Upper pivot lug for the front door of a floor-standing cabinet; 600 a year, used indoors.

- Datum: the door's upright axis. "Outboard" is towards the cabinet's side.
- A 6 mm pin hangs in the lug, with an 11 mm head above and a clip below, and runs on into the door's head plate.
- The lug joins a steel frame rail that starts 17.5 mm behind the axis. The rail's flat underside spans from 4.5 mm inboard to 3.8 mm outboard.
- That underside is 7 mm above the door's head plate. The clip and the scatter of two weldments need 3 mm of this.
- A cross rail ends 4.5 mm inboard, from 15 to 26 mm behind the axis.
- The door opens 95 degrees. Its cut edge then stands 4.8 mm outboard, some 8 mm behind the axis.
- Load: the door's weight rests on the lower hinge. A 50 N push at the open door's top corner arrives here almost whole, sideways.

Everything this lug does lies in one plane, so it is a flat plate: 4 mm S355, laser-cut and tumbled. Of the 7 mm between rail and door head, 4 mm goes to the plate and 3 mm stays free for the clip.

The head is a 12 mm round with a 6.3 mm hole, in which the 6 mm pin turns freely. Behind it the tail is 8 mm wide. Its inner edge meets the end of the cross rail. Its outer edge is 3.5 mm from the axis, which leaves 1.3 mm to the open door and keeps off the rail's bend.

The tail runs back 48 mm, so 30.5 mm of it lies under the rail for welding.

Sideways, 50 N acts 17.5 mm ahead of the rail: 875 Nmm on 4 x 8² / 6 = 43 mm³, or about 20 MPa. A softer steel would carry that too.

The model, in build123d:

```python
"""Hinge leaf."""

from build123d import *

PLATE_T = 4
RAIL_X = 112.5
HINGE_X = 117
LEAF_W, LEAF_NECK, LEAF_TAIL_L = 12, 9, 48
LEAF_TAIL_W = 8
LEAF_X = RAIL_X + LEAF_TAIL_W  # the tail's outer edge; like RAIL_X and HINGE_X, from the cabinet's centre line
PIN_HOLE = 6.3


def outline(points, radii=None):
    """A closed sketch through points; radii: corner number to radius."""
    with BuildSketch() as sketch:
        with BuildLine():
            Polyline(*points, close=True)
        make_face()
        for corner, radius in (radii or {}).items():
            fillet(sketch.vertices().sort_by_distance((*points[corner], 0))[0], radius)
    return sketch.sketch


tail = LEAF_TAIL_W

outer = LEAF_X - HINGE_X
with BuildPart() as leaf:
    with BuildSketch():
        Circle(LEAF_W / 2)
        add(outline([(outer, 0), (outer, LEAF_TAIL_L), (outer - tail, LEAF_TAIL_L), (outer - tail, LEAF_NECK), (-LEAF_W / 2, 0)]))
        Circle(PIN_HOLE / 2, mode=Mode.SUBTRACT)
    extrude(amount=PLATE_T)

result = leaf.part
```
